Five of these look down from the underside of a robot's circuit board and tell black 19 mm tape from a white mat. Each shines infrared at the floor and reads what comes back.

Datum: the sensor's centre on the board's underside, x across the robot, y along its travel. The floor is 14.9 mm away. The next sensor is 13.8 mm off in x. A row of solder joints runs 4.7 mm ahead, and the outer sensors have another part 4.3 mm behind. The board is 1.6 mm thick, with four 0.8 mm holes at (±1, ±1.4), soldered on the far side.

The mat may brush anything lower than 5 mm above the floor. Room light must not swamp the reading, and emitted light must not reach the receiver directly. 25,000 a year.

Emitter and receiver must see the same spot of floor but not each other, so both sit in one black polycarbonate body, each in a well of its own. The wells are 2.6 mm across and 3 mm apart, which leaves a 0.4 mm wall between them.

The pair lies along the direction of travel, so the body is only 4.9 mm wide across the robot and 6.4 mm long. It keeps 1.1 mm from the part behind it.

The body is 6.5 mm tall and brings the optics to 8.4 mm above the floor, well clear of the mat. Each domed lens stays 0.4 mm below its rim, so it isn't scratched when the robot is set down, and the rim shades it from the side.

Four 0.5 mm square leads, 2.6 mm long, pass through the board and stand 1 mm proud for soldering.

CAD program (CadQuery, mm):

```python
"""Line sensor, drawn upside down: z = 0 is the board's underside and +z points down to the floor."""

import cadquery as cq

LEAD_D = 0.5
LEAD_L = 2.6
LINE_SIZE = (4.9, 6.4, 6.5)
LINE_LEADS = ((-1, 1.4), (1, 1.4), (1, -1.4), (-1, -1.4))

body = (
    cq.Workplane("XY")
    .box(*LINE_SIZE, centered=(True, True, False))
    .faces(">Z")
    .workplane(origin=(0, 0, LINE_SIZE[2]))
    .rarray(1, 3, 1, 2)
    .hole(2 * 1.3, 1.4)
)
lenses = (
    cq.Workplane("XY", origin=(0, 0, LINE_SIZE[2] - 1.5))
    .rarray(1, 3, 1, 2)
    .sphere(1.1)
)
leads = cq.Workplane("XY").pushPoints(LINE_LEADS).rect(LEAD_D, LEAD_D).extrude(-LEAD_L)

result = body.union(lenses).union(leads)
```
